In each transmission roller of a robot's ball drive, a free roller spins on two 6803 bearings. Their outer rings turn with the roller; their inner rings stand still. Two carriers close on the inner rings from both ends. This part must carry that closing force from one inner ring to the other, past the balls.

- Room along the axis between the bearings: 2 mm.
- Inner rings: 17 mm bore, 19.9 mm outside. Outer rings: from 20.1 mm outwards.
- Roller bore between the bearings: 24 mm.
- The carriers' journals, 16.99 mm with 0.5 mm chamfers, enter from both sides after the bearings are pressed in. The part can't be reached by then and must not block them.
- Closing force: up to 6 kN, from two M4 screws.
- Damp from cleaned floors.
- 600 a year.

Length matters most: if the ring were short, the closing force would pass through the balls. It is turned from stainless steel 303, parted off, tumbled, and ground on both faces to 2 mm.

The body is 19.5 mm outside, so it touches only the inner rings. The 17.2 mm bore lets the journals through. That leaves 66 mm² of face, and 6 kN gives about 90 MPa.

Loose between the bearings, such a ring would drop and block the bore. A rim of 23.4 mm therefore centres it in the roller to 0.3 mm, near enough for the journals' chamfers to find the hole and lift it into line. The rim is only 1 mm thick, half the length, and so stays 0.5 mm clear of each turning outer ring.

The model, in OpenSCAD:

```openscad
// Bearing spacer.

$fn = 96;

carrier_shoulder = 19.5;
bearing_z = 1;            // half the room between the two 6803
spacer_bore = 17.2;
spacer_rim = [23.4, 1];   // diameter, thickness; centres the spacer in the roller until the journals are in
eps = 0.01;

// A round step along z.
module step(d, z0, z1) {
    translate([0, 0, min(z0, z1)])
        cylinder(d = d, h = abs(z1 - z0));
}

// Lies between the inner rings, so that the carriers' screws don't load the balls.
module bearing_spacer() {
    rim = spacer_rim[0];
    thick = spacer_rim[1];
    difference() {
        union() {
            step(carrier_shoulder, -bearing_z, bearing_z);
            step(rim, -thick / 2, thick / 2);
        }
        step(spacer_bore, -bearing_z - eps, bearing_z + eps);
    }
}

bearing_spacer();
```
